- Carries the tyre of a floor robot's drive wheel and joins it to the axle.
- Datum: the wheel's mid-plane, positive toward the gearcase; mm.
- Axle end: 3.5 diameter, from a shoulder at +6.3 to its tip at -2, knurled from +5.3 to -1. The shoulder is a cone, 0.5 long, that widens to 4.
- Gearcase: a bearing boss 12 across ends at +6.6; the case's face is at +9.5.
- Tyre: elastic, 16 wide, 62 outside when fitted, free bore 55.4. It wants about 2 % stretch and must not creep round. Its bore may have pockets up to 1.1 deep.
- Housing wall on the other side: at -10.8.
- Load: 11 N on the wheel, 0.3 N m peak torque.
- Hair and grit on the floor must be kept from the bearing.
- The same piece serves left and right; 200,000 a year.

Two per cent over the tyre's free bore gives a rim 56.6 mm across. Stretch alone might let the tyre creep, so six lugs, 8 mm long and 0.5 high, stand round the middle of the rim and engage pockets in the tyre.

The hub is ABS, moulded in one piece in a tool that parts at mid-width, where the tyre hides the line. A rim and a web, both about 2 mm thick, replace a solid disc. Six ribs on the side away from the gearcase stiffen the web.

The bore is 3.45 for the 3.5 mm knurl and grips all 6.3 mm of it. At 0.3 N m the shear there is 300 / (1.75 x 69) = 2.5 MPa, which is low for ABS.

The press tool, not the axle's shoulder, sets the hub's depth. The bore's lead-in is 4.05 across at its mouth, and the shoulder only 4. Pressed until it binds, the hub would go about 0.3 too far and rub on the bearing boss, from which it should stand 0.3 off. A bore without lead-in would be no sure stop either, as the shoulder's slender cone would wedge the ABS open. The tool therefore presses on the hub's end at -7.5 and has a pin, 4 across and 5.5 long, that meets the axle's tip at -2 when the hub is in place. The hollow behind the axle is still 4.18 across there, so the pin goes in freely.

Against hair, a ring round the hub reaches 1.4 mm over the bearing boss, with 0.9 of radial room. Hair must turn two corners to reach the axle. The ring stops 1.5 short of the gearcase.

The model, in CadQuery:

```python
"""Wheel hub."""

import math
import cadquery as cq

DRAFT = 0.6  # degrees, of moulded walls
COVE, THIN_COVE, RIB_COVE = 1.0, 0.8, 0.5  # radii of inside corners: of walls, of thin walls, of ribs and bosses
LEAD = 0.3  # lead-in of bores and spigots
WHEEL_X = 115.0
WHEEL_W = 16.0
RIM_D = 56.6
RIM_KEYS = 6
ARM_X = 124.5
AXLE_END_D = 3.5
AXLE_Z = (-11.5, -3.2, 8.8, 9.8, 13.8)  # from the gearcase's face: tip, shoulder, collar from and to, end


def tan(degrees):
    return math.tan(math.radians(degrees))


def spun(profile):
    """An (r, z) profile revolved about z."""
    return cq.Workplane("XZ").polyline(profile).close().revolve(360, (0, 0), (0, 1))


def floor_circle(edge, r0, r1):
    """Whether an edge is a circle on a face of the web, with its radius between r0 and r1."""
    return edge.geomType() == "CIRCLE" and abs(abs(edge.Center().z) - 1) < 1e-4 and r0 < edge.radius() < r1


half, rim, shoulder = WHEEL_W / 2, RIM_D / 2, ARM_X + AXLE_Z[1] - WHEEL_X
slope = tan(DRAFT)

hub = spun([
    (0, shoulder),
    (4 - (shoulder - 1) * slope, shoulder),
    (4, 1),
    (6.8, 1),  # labyrinth round the bearing boss
    (6.9, half),
    (8.5, half),
    (8.6, 1),
    (rim - 2 - (half - 1) * slope, 1),
    (rim - 2, half),
    (rim - half * slope, half),
    (rim, 0),
    (rim - half * slope, -half),
    (rim - 2, -half),
    (rim - 2 - (half - 1) * slope, -1),
    (4, -1),
    (4 - (half - 1.5) * slope, -half + 0.5),
    (0, -half + 0.5),
])
hub = hub.edges().filter(lambda e: floor_circle(e, 20, rim)).fillet(COVE)
hub = hub.edges().filter(lambda e: floor_circle(e, 3, 10)).fillet(THIN_COVE)

# Lugs round the middle of the rim, which lie in pockets of the tyre
rim_keys = (
    cq.Workplane("XY")
    .polarArray(rim - 0.25, 0, 360, RIM_KEYS)
    .rect(1.5, 8)
    .extrude(1.5, both=True, taper=3)
)
hub = hub.union(rim_keys)

# Ribs, with a fillet all round the root
x0, x1 = 3.5, rim - 1.5
web = cq.Workplane("XY").box(x1 - x0 + 4, 6, 1).translate(((x0 + x1) / 2, 0, -0.5))
rib = (
    cq.Workplane("XY", origin=((x0 + x1) / 2, 0, -1))
    .rect(x1 - x0, 1.4)
    .extrude(-(half - 3), taper=DRAFT)
    .union(web)
    .edges(cq.selectors.BoxSelector((x0 - 0.5, -1, -1.1), (x1 + 0.5, 1, -0.9)))
    .fillet(RIB_COVE)
    .cut(web)
)
for k in range(6):
    hub = hub.union(rib.rotate((0, 0, 0), (0, 0, 1), k * 60))

bore_r, relief_r = (AXLE_END_D - 0.05) / 2, (AXLE_END_D + 0.8) / 2
hub = hub.cut(spun([
    (0, shoulder),
    (bore_r + LEAD, shoulder),  # its lead-in clears the axle's shoulder; a pin in the press tool sets the depth
    (bore_r, shoulder - LEAD),
    (bore_r, -1),
    (relief_r - (half - 1.5) * slope, -1),
    (relief_r, -half + 0.5),
    (0, -half + 0.5),
]))

result = hub
```
